- Closes and secures the pivot at either end of a robot's balance cylinder: two per robot, 800 a year.
- Datum: the outer face of a sealed spherical roller bearing, 40 × 80 × 28 mm.
- The pin in its bore ends 0.5 mm below the datum and has an M12 thread, 24 mm deep. The inner ring must be clamped to the pin. It is about 53 mm across at its face.
- The housing round the bearing stands 6 mm proud of the datum, with an 80 mm opening. It swings, and may tilt by 1°.
- Side thrust on the bearing is below 0.5 kN.
- Fibre fly must not pack against the bearing's seal.

Two jobs, two diameters. A 50 mm boss presses on the inner ring only, clear of the seal, and a 104 mm disc covers the 80 mm opening.

The boss is 7 mm high and the housing stands 6 mm proud, so the disc hovers 1 mm off the moving face. That gap allows about 1° of tilt before they touch, yet keeps most fibre out. The pin ends below the ring, so the screw's tension goes into the ring and not into the pin's end.

The boss meets the ring on an annulus from about 42 to 48 mm, or 424 mm². I limit the screw to 20 kN, 40 times the side thrust, which makes 47 MPa there. The screw head has less: it bears on a face 17.2 mm across, and a chamfer opens the 13.5 mm hole to 15.5 mm, which leaves 44 mm² and 460 MPa. The M12's full 60 kN would sink it into the C45. Everything is round, so the cap is turned from both ends, with 1 mm chamfers, and painted. The boss's end and the screw head's seat are masked and stay bare, as paint there would creep and slacken the screw.

CAD program (build123d, mm):

```python
"""Eye cap."""

import math
from collections import namedtuple
from build123d import *

CENTRE = (0, 0)
LEAD_IN = 0.5
CLEAR = {3: 3.4, 4: 4.5, 5: 5.5, 6: 6.6, 8: 9, 10: 11, 12: 13.5, 16: 17.5, 20: 22, 24: 26}
CAP_BOSS = 7
AXES = {"X": ((0, 1, 0), (0, 0, 1), (1, 0, 0)), "Y": ((1, 0, 0), (0, 0, 1), (0, 1, 0)), "Z": ((1, 0, 0), (0, 1, 0), (0, 0, 1))}
Feature = namedtuple("Feature", "kind name side sizes")
FEATURES = []  # the part's machined features, listed as they are built


def note(kind, name, side, **sizes):
    FEATURES.append(Feature(kind, name, side, sizes))


def sign(side):
    return -1 if side[0] == "-" else 1


def way(side):
    return Vector(AXES[side[-1]][2]) * sign(side) if isinstance(side, str) else Vector(side).normalized()


def spot(side, at, level):
    """The point at (u, v) across an axis and at a level along it: (y, z) across X, (x, z) across Y, (x, y) across Z."""
    u, v, w = map(Vector, AXES[side[-1]])
    return u * at[0] + v * at[1] + w * level


def facing(side, at=CENTRE, level=0, turn=0):
    """A place whose z points to that side."""
    return Plane(spot(side, at, level), x_dir=spot(side, polar(1, turn), 0), z_dir=way(side)).location


def polar(radius, angle, about=CENTRE):
    return (about[0] + radius * math.cos(math.radians(angle)), about[1] + radius * math.sin(math.radians(angle)))


def rounded(corners):
    """For each corner (u, v) or (u, v, radius): where its arc starts, its middle, and where it ends."""
    points, arcs = [Vector(c[0], c[1]) for c in corners], []
    for k, corner in enumerate(corners):
        here, radius = points[k], corner[2] if len(corner) > 2 else 0
        back, on = (points[k - 1] - here).normalized(), (points[(k + 1) % len(points)] - here).normalized()
        half = math.radians(back.get_angle(on)) / 2
        reach = radius / math.tan(half)
        middle = here + (back + on).normalized() * (radius / math.sin(half) - radius) if radius else here
        arcs.append([(p.X, p.Y) for p in (here + back * reach, middle, here + on * reach)])
    return arcs


def sketch(corners, side="Z", level=0):
    """A face across an axis, through corners that may be rounded."""
    arcs, edges = [[spot(side, p, level) for p in arc] for arc in rounded(corners)], []
    for before, (start, middle, end) in zip(arcs[-1:] + arcs, arcs):
        if (start - before[2]).length > 1e-4:
            edges.append(Edge.make_line(before[2], start))
        if (end - start).length > 1e-4:
            edges.append(Edge.make_three_point_arc(start, middle, end))
    return Face(Wire(edges))


def spun(corners, side="Z", at=CENTRE, mode=Mode.ADD):
    """Revolves (radius, level) corners about an axis."""
    revolve(sketch(corners, "Y").moved(facing(side[-1], at)), Axis(spot(side, at, 0), way(side[-1])), mode=mode)


def steps(start, *lengths):
    """A stepped contour as (diameter, level) points, from its start and each step's (diameter, end)."""
    levels = [start, *(end for _, end in lengths)]
    return [(d, z) for (d, end), begin in zip(lengths, levels) for z in (begin, end)]


def turned(outside, inside=None, edge=LEAD_IN):
    """A turned body along z, with a lead-in on every square outer corner. inside: a bore's diameter, or its contour."""
    if not isinstance(inside, list):
        inside = steps(outside[0][1], (inside or 0, outside[-1][1]))
    loop, contours = [Vector(d / 2, z) for d, z in outside + inside[::-1]], ([], [])
    for k, here in enumerate(loop):
        back, on = loop[k - 1] - here, loop[(k + 1) % len(loop)] - here
        square = here.X > 0 and on.normalized().cross(back.normalized()).Z > 0.99 and min(back.length, on.length) > 1.9 * edge > 0
        corners = [here + back.normalized() * edge, here + on.normalized() * edge] if square else [here]
        contours[k >= len(outside)].extend((p.X, p.Y) for p in corners)
    note("turned", "contour", "Z", outside=contours[0], inside=contours[1][::-1])
    spun(contours[0] + contours[1])


with BuildPart() as cap:
    turned(steps(0, (50, CAP_BOSS), (104, CAP_BOSS + 6)), CLEAR[12], 1)

result = cap.part
```
